- Middle housing of a 750 W servo motor: holds the stator, joins two end brackets and sheds about 80 W.
- Datum: front face z = 0, z rearward, x toward the power outlet.
- Brackets seat at z = 0 and 74. Their 3.5 mm spigots, with O-rings, suit bores of 74 (front) and 75 mm. Each has four M4 screws reaching up to 9 mm in, on an 84 mm circle, first at 31.5° from x.
- Steel stator: 75.1 mm across, z = 13 to 56, inserted from the rear. A groove 3.1 wide and 1.35 deep faces +x. Peak torque 7.1 N m at 105 °C.
- Outlet gasket on +x: 36 wide, z = 46 to 74; M3 screws at z = 59, y = ±14.5.
- Three 1.8 mm wires pass at z = 67.6, through a rubber grommet with 1 mm walls; M3 earth screw there at y = −11.
- M5 flange bolts at x, y = ±31.8 need head room.
- 30,000 a year.

The section is constant along its length, so I extrude it in 6063-T6, saw it and machine the fits, the outlet's seat and the holes. Four flats stand 40 mm from the axis. Corner recesses leave 5.6 mm round each M5 bolt's axis, enough for its head, and still 1.9 mm of wall over the stator. Lobes beside the recesses carry the M4 threads, 11 mm deep.

The bore is 74 mm at the front and 75 mm from z = 13, so the stator stops on a 0.5 mm step. It is shrunk in with 0.1 mm, but aluminium outgrows steel by about 0.07 mm at 105 °C. A reamed hole at z = 54 therefore takes a 3 mm pin into the stator's groove, which bears 7.1 / 0.0375 = 190 N.

The outlet's seat is milled 0.3 mm into the flat, which makes it about 39 mm wide for the 36 mm gasket. The wires get a 5 × 12 mm window with R2 corners. The bore curves away, so the M3 outlet threads find 5 mm of metal.

The part in CadQuery (millimetres):

```python
"""Frame. Here z = 0 is the motor's mounting face, so the frame's front face, the brief's datum, lies at z = 10."""

import math
import cadquery as cq

FLANGE = 80  # the usual 80 mm servo flange: pilot 70 h7, four holes of 6 on PCD 90
FRAME_Z = 10  # seam between front bracket and frame
REAR_Z = 84  # seam between frame and rear bracket
LENGTH = 112
FLAT = 32  # width of the four flats
LOBE_FALL = 0.8  # each side falls by this from its flat to its lobes
LOBE_R = 4
RECESS = 25.5  # from the axis to the walls of the corner recesses
RECESS_R = 8
TIE_PCD = 84  # M4 screws of both brackets
TIE_ANGLE = 31.5
TIE_THREAD = 11
LEAD_IN = 0.5
PITCH = {3: 0.5, 4: 0.7, 5: 0.8}  # ISO metric coarse
DRILL_POINT = 140
FRONT_BORE = 74
STATOR_D = 75
STACK_Z = 23
STATOR_PIN_D = 3
STATOR_PIN_Z = 64
STATOR_PIN_GRIP = 0.02
OUTLET_Z = 56
OUTLET_SEAT_X, OUTLET_SEAT_Z = 39.7, 55.5  # a milled seat, wider than the outlet, that runs out at the frame's rear end
OUTLET_SCREW_X, OUTLET_SCREWS = 13, 29
WINDOW_W, WINDOW_LONG, WINDOW_Z = 12, 5, 77.6
WINDOW_R = 2
EARTH_Y = -11
SIDE = cq.Plane(origin=(FLANGE / 2, 0, 0), xDir=(0, 0, 1), normal=(1, 0, 0))  # the flat that carries the power outlet


def slope(angle):
    return math.tan(math.radians(angle))


def polar(radius, angle):
    return radius * math.cos(math.radians(angle)), radius * math.sin(math.radians(angle))


def circle_of(pcd, count, first):
    return [polar(pcd / 2, first + 360 / count * k) for k in range(count)]


def four_times(*corners):
    """The corners of one quarter, repeated round the axis."""
    out = []
    for _ in range(4):
        out += corners
        corners = [(-y, x) for x, y in corners]
    return out


TIES = circle_of(TIE_PCD, 4, TIE_ANGLE)
OUTLET_HOLES = [(OUTLET_SCREW_X, side * OUTLET_SCREWS / 2) for side in (-1, 1)]


def round_piece(*corners):
    """A round piece about the z axis, from its section (r, z)."""
    return cq.Workplane("XZ").polyline(corners).close().revolve(360, (0, 0, 0), (0, 1, 0))


def body_corners():
    """The outline that frame, brackets and cover share: four flats, eight lobes and four recesses for the mounting bolts."""
    flat, crease, lobe = FLANGE / 2, FLAT / 2, FLANGE / 2 - LOBE_FALL
    return four_times((flat, crease), (lobe, RECESS), (RECESS, RECESS), (RECESS, lobe), (crease, flat))


def from_axis(edge):
    return math.hypot(edge.Center().x, edge.Center().y)


def tap_drill_depth(d, thread):
    return thread + 3 * PITCH[d]


def tapped_hole(d, thread):
    """A blind tapped hole from z = 0 down, with the drill's run-out and point."""
    core, deep = (d - PITCH[d]) / 2, tap_drill_depth(d, thread)
    return round_piece((0, 0), (d / 2, 0), (d / 2, -thread), (core, -thread), (core, -deep), (0, -deep - core / slope(DRILL_POINT / 2)))


frame = (
    cq.Workplane("XY", origin=(0, 0, FRAME_Z))
    .polyline(body_corners()).close()
    .extrude(REAR_Z - FRAME_Z)
)
frame = frame.edges("|Z").filter(lambda e: from_axis(e) < 37).fillet(RECESS_R)  # recesses
frame = frame.edges("|Z").filter(lambda e: from_axis(e) > 45).fillet(LOBE_R)  # lobes

# the stator stops on the step in the bore
frame = frame.cut(round_piece(
    (0, FRAME_Z), (FRONT_BORE / 2 + LEAD_IN, FRAME_Z), (FRONT_BORE / 2, FRAME_Z + LEAD_IN), (FRONT_BORE / 2, STACK_Z), (STATOR_D / 2, STACK_Z),
    (STATOR_D / 2, REAR_Z - LEAD_IN), (STATOR_D / 2 + LEAD_IN, REAR_Z), (0, REAR_Z)))

rear_hole = tapped_hole(4, TIE_THREAD)
front_hole = rear_hole.rotate((0, 0, 0), (1, 0, 0), 180)
for x, y in TIES:
    frame = frame.cut(rear_hole.translate((x, y, REAR_Z))).cut(front_hole.translate((x, y, FRAME_Z)))

frame = frame.cut(
    cq.Workplane("XY")
    .box(FLANGE, FLANGE, LENGTH, centered=(False, True, False))
    .translate((OUTLET_SEAT_X, 0, OUTLET_SEAT_Z))
)

# window for the phase wires, M3 holes for the outlet and the earth lug, reamed hole for the stator's pin
window = (
    cq.Workplane(SIDE)
    .center(WINDOW_Z, 0)
    .rect(WINDOW_LONG, WINDOW_W)
    .extrude(-FLANGE / 8)
    .edges("|X").fillet(WINDOW_R)
)
screw_holes = (
    cq.Workplane(SIDE)
    .pushPoints([(OUTLET_Z + x, y) for x, y in OUTLET_HOLES] + [(WINDOW_Z, -EARTH_Y)])
    .circle(3 / 2)
    .extrude(-FLANGE / 8)
)
pin_hole = (
    cq.Workplane(SIDE)
    .center(STATOR_PIN_Z, 0)
    .circle((STATOR_PIN_D - STATOR_PIN_GRIP) / 2)
    .extrude(-FLANGE / 8)
)
frame = frame.cut(window).cut(screw_holes).cut(pin_hole)

result = frame
```
